Please design the fitting that joins the air hose to the handle of a hand drill. Hoses are changed often, and the handle is cast aluminium.

Take the handle's seat as zero. Inward, the handle has an M16 × 1 thread, 12.5 mm deep, leading to a 24 mm² air passage. Outward, a plastic collar surrounds the fitting as far as 16 mm, with 18.6 mm free inside it. Beyond that a spanner must reach. The hose end is a G1/4 male nipple to ISO 228, which wants 12.5 mm of thread. A bought mesh disc, 12 mm across, has to sit in the air stream, where it can be taken out from the hose side.

The fitting sees 7 bar, oil mist, the nipple's tightening torque and a dragging hose. Quantity: 20,000 a year.

Nipples go in and out for years, so the hose thread should be steel and not aluminium. Free-cutting steel 11SMnPb30, turned from 19 mm hexagon bar and blackened, gives thread and spanner flats in one piece.

The tail is 11.5 mm long, which leaves 1 mm at the bottom of the handle's thread, so the shoulder seats first. A relief 1.6 mm long lets the thread run out before that shoulder. The shank is 18 mm to pass the collar, and the hexagon starts at 16.5 mm, just clear of it.

From the outer end the G1/4 thread runs 12.5 mm deep. Its 11.8 mm drilling goes on to 15 mm and ends on a ledge; the 12 mm mesh disc presses in against that. The bore behind is 10 mm, or 79 mm², over three times the handle's passage. The thinnest wall is 2.3 mm, at the relief.

CAD program (OpenSCAD, mm):

```openscad
// Inlet bushing. x = 0 is its shoulder.

$fn = 96;

INLET_THREAD = 16;
INLET_TAIL = 11.5;
INLET_D = 18;
INLET_AF = 19;
INLET_HEX = 16.5;
INLET_L = 24.5;
INLET_BORE = 10;
G14_D = 13.157;
G14_DRILL = 11.8;
G14_L = 12.5;
RELIEF_L = 1.6;
RELIEF_D = 14.6;
SCREEN_DEPTH = 15;
EPS = 0.01;

// The solid inside an open outline of [x, diameter], about x.
module rod(outline) {
    points = [
        [0, outline[0][0]],
        for (p = outline) [p[1] / 2, p[0]],
        [0, outline[len(outline) - 1][0]],
    ];
    rotate([90, 0, 90])
        rotate_extrude()
            polygon(points);
}

// A hexagon, its first corner on the local x axis.
module hexagon(af) {
    circle(d = af / cos(30), $fn = 6);
}

INLET = [
    [-INLET_TAIL, INLET_THREAD - 1.6],
    [-INLET_TAIL + 0.8, INLET_THREAD],
    [-RELIEF_L, INLET_THREAD],
    [-RELIEF_L, RELIEF_D],
    [0, RELIEF_D],
    [0, INLET_D],
    [INLET_HEX + EPS, INLET_D],
];
INLET_NUT = [
    [INLET_HEX, INLET_AF],
    [INLET_HEX + 0.9, INLET_AF + 3.1],
    [INLET_L - 1.3, INLET_AF + 3.1],
    [INLET_L, INLET_AF - 1],
];
BORE = [
    [-INLET_TAIL - EPS, INLET_BORE],
    [INLET_L - SCREEN_DEPTH, INLET_BORE],
    [INLET_L - SCREEN_DEPTH, G14_DRILL],
    [INLET_L - G14_L, G14_DRILL],
    [INLET_L - G14_L, G14_D],
    [INLET_L + EPS, G14_D],
];

difference() {
    union() {
        intersection() {
            translate([INLET_HEX - EPS, 0, 0])
                rotate([90, 0, 90])
                    linear_extrude(INLET_L - INLET_HEX + 2 * EPS)
                        hexagon(INLET_AF);
            rod(INLET_NUT);
        }
        rod(INLET);
    }
    rod(BORE);
}
```
